Inside a mobile robot, the cables that rise between its controller and its battery need something to be tied to, so that they neither chafe nor pull on their plugs; 200 are needed a year, for a dry interior. The piece stands on the steel floor plate, its front face 8 mm behind the controller and 72 mm ahead of the battery, and passes up through a 360 mm wide opening in a shelf 143 mm above the floor plate. Its rear face takes 19 mm square adhesive tie mounts: for the wheel cables at 88 and 18 mm to one side of the centre line and 48 and 80 mm to the other, 87 mm up, and for a scanner cable at 90 mm to the first side and 20 mm to the other, 140 mm up, where a hand may tug with 50 N.

The tie mounts need a flat upright face that a tug cannot fold. I use 2 mm DC01, laser cut and bent into a shallow channel 322 mm wide and 150 mm high, and weld its foot to the floor plate. It passes the 360 mm opening with 19 mm a side.

A 270 × 55 mm window lies in the lower half, from 15 to 70 mm up. Above it 80 mm of plain face remains for both rows of mounts.

Beside the window only 26 mm of sheet is left at each end. A 50 N tug at 140 mm puts 50 × 125 = 6,250 N mm on these legs. From the mount 90 mm off centre about 80% of it, 5,000 N mm, goes to the nearer leg. Flat, this would see 5,000 / 17.3 = 290 MPa, at which this sheet yields. With the ends bent back to 20 mm depth it is about 24 MPa. The plain face above the window bends more, between the two ends: at most 50 × 320 / 4 = 4,000 N mm on 80 × 2² / 6 = 53 mm³, or 75 MPa. That is about half of the 140 MPa at which the softest DC01 may yield, so it holds. The window's corners are rounded to 10 mm.

The model, in CadQuery:

```python
"""Loom plate. Stands behind the controller, and holds the cables that pass it. Its foot is at z = -75, and its front face at y = 0"""

import cadquery as cq

SHEET_T = 2
LOOM_PLATE = (320, 20, 150)
LOOM_WINDOW = (270, 55)


def folded(size, thick, radius):
    width, depth, height = size
    outer = (
        cq.Workplane("XY")
        .box(width + thick, depth, height, centered=(True, False, True))
        .edges("|Z and <Y")
        .fillet(radius + thick)
    )
    inner = (
        cq.Workplane("XY", origin=(0, thick, 0))
        .box(width - thick, depth - thick, height, centered=(True, False, True))
        .edges("|Z and <Y")
        .fillet(radius)
    )
    return outer.cut(inner)


window = (
    cq.Workplane("XZ")
    .center(0, 15 + (LOOM_WINDOW[1] - LOOM_PLATE[2]) / 2)
    .rect(*LOOM_WINDOW)
    .extrude(-SHEET_T)
    .edges("|Y")
    .fillet(10)
)

result = folded(LOOM_PLATE, SHEET_T, SHEET_T).cut(window)
```
